Finger guard wanted for a live terminal bar, 500 V DC, 4,000 a year, flame-retardant. Datum: the middle of the bar's underside; y along the bar, z to the front.

The bar is 10 x 78 and 18 high. Wires enter from the right:
- six 4.5 mm holes at z = 9, from y = -30.8 to 13.2 in steps of 8.8
- a spare one at y = 22, unused
- an 8.5 mm hole at y = 30.8, z = 7

Each has a clamping screw on the front, in line with it. The seven smaller ones have 8 mm heads that stand up to z = 22.6. They must be tightened with the guard on.

The bar's foot is 11 x 78.8. It has barbs at y = ±18 on both long sides, 8 wide, from z = -5 to -1, reaching 6.3 from the centre line. Screw heads beyond its ends begin at y = ±42. A neighbour stands 10 mm to the left.

The guard is a deep cap in PA6 of class V0, injection moulded with 1.5 mm walls and 0.6° of draft. Inside it is 11.2 x 79.2 mm at the rim, and the draft still leaves 0.3 mm round the front of the bar. Outside it is 82.2 mm long, so its ends stay just short of the screw heads.

The front lies at z = 30, which puts the clamping screws at least 7.4 mm deep. The holes above them are 7 mm: a screwdriver passes, a finger does not, and the 8 mm heads cannot fall out.

On the right, seven openings 2 mm larger than the bar's holes let the wires in. The spare way gets none, so no bare hole is exposed.

The skirt reaches 9 mm below the bar, over the barbs. Four windows, 9 mm wide and 4.3 mm high, snap over them with 0.3 mm of play. Windows and wire openings face sideways, so the mould needs two slides.

CAD program (CadQuery, mm):

```python
"""Bar hood. A finger guard that snaps over the base; z = 0 is the bar's underside."""

import cadquery as cq

DRAFT = 0.6
MOULD_FILLET = 0.4
STRINGS = 6
BAR_WIDTH = 10
BAR_LENGTH = 78
WAYS = 8
WAY_PITCH = 8.8
WAY, WAY_Z = 4.5, 9
MAIN_WAY = 8.5
MAIN_WAY_Z = 7
WALL = 1.5
BASE_H = 14
HOOD_PLAY = 0.6
HOOD_SKIRT, HOOD_H, HOOD_HOLE = 9, 39, 7
BARB_WIDTH = 8
BARB_H = 4
BARB_Z = 9
BARB_PITCH = 36
BARB_PLAY = 0.3
WAY_VS = [(i - (WAYS - 1) / 2) * WAY_PITCH for i in range(WAYS)]
WAY_HOLES = [(v, WAY_Z, WAY) for v in WAY_VS[:-1]] + [(WAY_VS[-1], MAIN_WAY_Z, MAIN_WAY)]


def block(length, width, z0, z1, corner):
    """A drafted block with rounded corners, from z0 up to z1."""
    plan = cq.Sketch().rect(length, width).vertices().fillet(corner)
    return (
        cq.Workplane("XY", origin=(0, 0, z0))
        .placeSketch(plan)
        .extrude(z1 - z0, taper=DRAFT)
    )


width, length = BAR_WIDTH + 2 * HOOD_PLAY, BAR_LENGTH + 2 * HOOD_PLAY
top = HOOD_H - HOOD_SKIRT
hood = block(width + 2 * WALL, length + 2 * WALL, -HOOD_SKIRT, top, WALL)
hood = hood.cut(block(width, length, -HOOD_SKIRT, top - WALL, 0.75))
hood = (
    hood.edges(
        cq.selectors.BoxSelector(
            (-width, -length, top - WALL - 0.01), (width, length, top - WALL + 0.01)
        )
    )
    .fillet(MOULD_FILLET)
)
hood = hood.cut(
    cq.Workplane("XY", origin=(0, 0, top - WALL))
    .pushPoints([(0, v) for v in WAY_VS])
    .circle(HOOD_HOLE / 2)
    .extrude(WALL)
)

# wire entries; the spare way stays covered
for v, z, size in WAY_HOLES[:STRINGS] + WAY_HOLES[-1:]:
    hood = hood.cut(cq.Workplane("YZ").center(v, z).circle(size / 2 + 1).extrude(width))

sill = BARB_Z - BASE_H
hood = hood.cut(
    cq.Workplane("XY", origin=(0, 0, sill))
    .pushPoints([(0, BARB_PITCH / 2), (0, -BARB_PITCH / 2)])
    .rect(2 * width, BARB_WIDTH + 1)
    .extrude(BARB_H + BARB_PLAY)
)

result = hood
```
